- Joins the two covers of a sealed steering servo and cools its motor. 50,000 a year.
- Datum: centre of the upper face, y toward the motor end.
- Covers: 30 × 65 mm, corner radius 2.8 mm, their faces 19 mm apart.
- Gear deck: 26.4 × 61.4 mm, its underside 3.3 mm below the upper face. A 3 mm pin at y −3.9 needs a footing at that level.
- Upper seal: 0.8 mm round cord, lying outside the deck.
- Lower cover: a lip, 26.4 × 61.4 mm outside, rises 1.4 mm into this part. Round the lip, in the cover's own groove, lies a second 0.8 mm cord, which seals against this part's lower face.
- Motor: 24.4 mm across, axis at y +9.1, 3.3 to 24.3 mm below the upper face. It goes in from below, reacts 30 mN·m and sheds about 6.9 W at rated load.
- Four 2.5 mm screws pass through at x ±12, y ±29.5.
- The outside stays below 70 °C in 25 °C air. The controller cuts the motor's current to 1.5 A when its can reaches 70 °C. Mud and hose water.

The motor's 6.9 W must reach the outside, so this is aluminium 6063-T6. The part can't hold the 70 °C limit alone: its 3500 mm² of outer wall, 45 °C above the air, sheds about 2 W at 12 W/m²K. The covers shed some more, but under lasting rated load the limit rests on the controller's cut. At 1.5 A a stalled motor makes 0.8 Ω × 1.5² = 1.8 W, which the wall sheds. In a sweeping one, friction adds up to 0.3 A × 7.1 V = 2.1 W, and the covers must shed that and the gears' loss. Whether they do is open: a lasting sweep at 1.5 A in 25 °C air must show it, and if the outside reaches 70 °C, the controller must cut the current further. The section can be the same all the way up, which makes it an extrusion, sawn to 19 mm, milled at the ends and anodised.

The outer wall is 2.6 mm. A 1.6 mm cradle wraps three quarters of the motor. Its 90° opening leaves two hollows in the die instead of three. The cradle is bored to 24.7 mm, which leaves 0.15 mm all round for adhesive, and the pin stands on its edge. The screws run in 2.7 mm channels, open to the inside.

The top recess, 26.5 × 61.5 mm and 3.3 mm deep, centres the deck with 0.05 mm a side and leaves a ledge under it. A rebate 0.6 mm deep round this recess squeezes the seal by a quarter. The bottom recess is 1.5 mm deep, so the lip clears its floor by 0.1 mm.

CAD program (OpenSCAD, mm):

```openscad
// Middle case. The origin is the centre of the lower face, z up; the brief's datum, the upper face, lies at z = 19.

$fn = 96;
eps = 0.01;

LENGTH = 65;
WIDTH = 30;
CORNER_R = 2.8;
LOWER_SEAM = 10;
UPPER_SEAM = 29;
LEAD_IN = 0.3;
SCREW_INSET = 3;
CASE_SCREWS = [for (sy = [-1, 1], sx = [-1, 1]) [sx * (WIDTH / 2 - SCREW_INSET), sy * (LENGTH / 2 - SCREW_INSET)]];
CASE_SCREW_CLEAR = 2.7;
SEAL_DEPTH = 0.6;
SEAL_LAND = 0.6;  // from the outside in
SEAL_GROOVE = 1.15;
SPIGOT = SEAL_LAND + SEAL_GROOVE;  // inset of the recesses that centre deck and bottom cover
// Gears: [module, teeth]
PINION_2 = [0.5, 10];
WHEEL_3 = [0.5, 42];
PINION_3 = [0.6, 13];
OUTPUT_WHEEL = [0.6, 38];
OUTPUT_Y = -19.2;
CENTRE_Y = OUTPUT_Y + PINION_3[0] * (PINION_3[1] + OUTPUT_WHEEL[1]) / 2;
MOTOR_Y = CENTRE_Y + PINION_2[0] * (PINION_2[1] + WHEEL_3[1]) / 2;
DECK_BOTTOM = -3.3;
CASE_H = UPPER_SEAM - LOWER_SEAM;
CASE_WALL = 2.6;
CRADLE_WALL = 1.6;
CRADLE_OPENING = 90;
CASE_BLEND = 0.5;
LOWER_RECESS = 1.5;
MOTOR_D = 24.4;
GLUE_GAP = 0.15;
MOTOR_BORE = MOTOR_D + 2 * GLUE_GAP;
RECESS_R = 1.6;

// Width and length of the case's outline, so far inside it.
function outline(inset = 0) = [WIDTH - 2 * inset, LENGTH - 2 * inset];

module rounded_rectangle(size, r) {
    offset(r = r)
        square([size[0] - 2 * r, size[1] - 2 * r], center = true);
}

// The C-shaped cradle for the motor, still without its bore, with rounded tips.
module cradle() {
    translate([0, MOTOR_Y])
        offset(r = CASE_BLEND) offset(delta = -CASE_BLEND)
            difference() {
                circle(r = MOTOR_BORE / 2 + CRADLE_WALL);
                polygon([
                    [0, 0],
                    [WIDTH * tan(CRADLE_OPENING / 2), WIDTH],
                    [-WIDTH * tan(CRADLE_OPENING / 2), WIDTH]
                ]);
            }
}

// The extruded section: four open screw channels and a C-shaped cradle for the motor.
module case_section() {
    difference() {
        // blends between cradle and walls
        offset(r = -CASE_BLEND) offset(delta = CASE_BLEND)
            union() {
                difference() {
                    rounded_rectangle(outline(), CORNER_R);
                    square(outline(CASE_WALL), center = true);
                }
                cradle();
            }
        for (at = CASE_SCREWS)
            translate(at)
                circle(d = CASE_SCREW_CLEAR);
        translate([0, MOTOR_Y])
            circle(d = MOTOR_BORE);
    }
}

difference() {
    linear_extrude(CASE_H)
        case_section();

    // recess for the deck
    translate([0, 0, CASE_H + DECK_BOTTOM])
        linear_extrude(-DECK_BOTTOM + eps)
            rounded_rectangle(outline(SPIGOT), RECESS_R);

    // with the deck's rim, this rebate makes the upper seal's groove
    translate([0, 0, CASE_H - SEAL_DEPTH])
        linear_extrude(SEAL_DEPTH + eps)
            rounded_rectangle(outline(SEAL_LAND), CORNER_R - SEAL_LAND);

    // recess for the bottom cover
    translate([0, 0, -eps])
        linear_extrude(LOWER_RECESS + eps)
            rounded_rectangle(outline(SPIGOT), RECESS_R);

    // lead-in of the motor's seat
    translate([0, MOTOR_Y, LOWER_RECESS - eps])
        cylinder(h = LEAD_IN + 2 * eps, r1 = MOTOR_BORE / 2 + LEAD_IN + eps, r2 = MOTOR_BORE / 2 - eps);
}
```
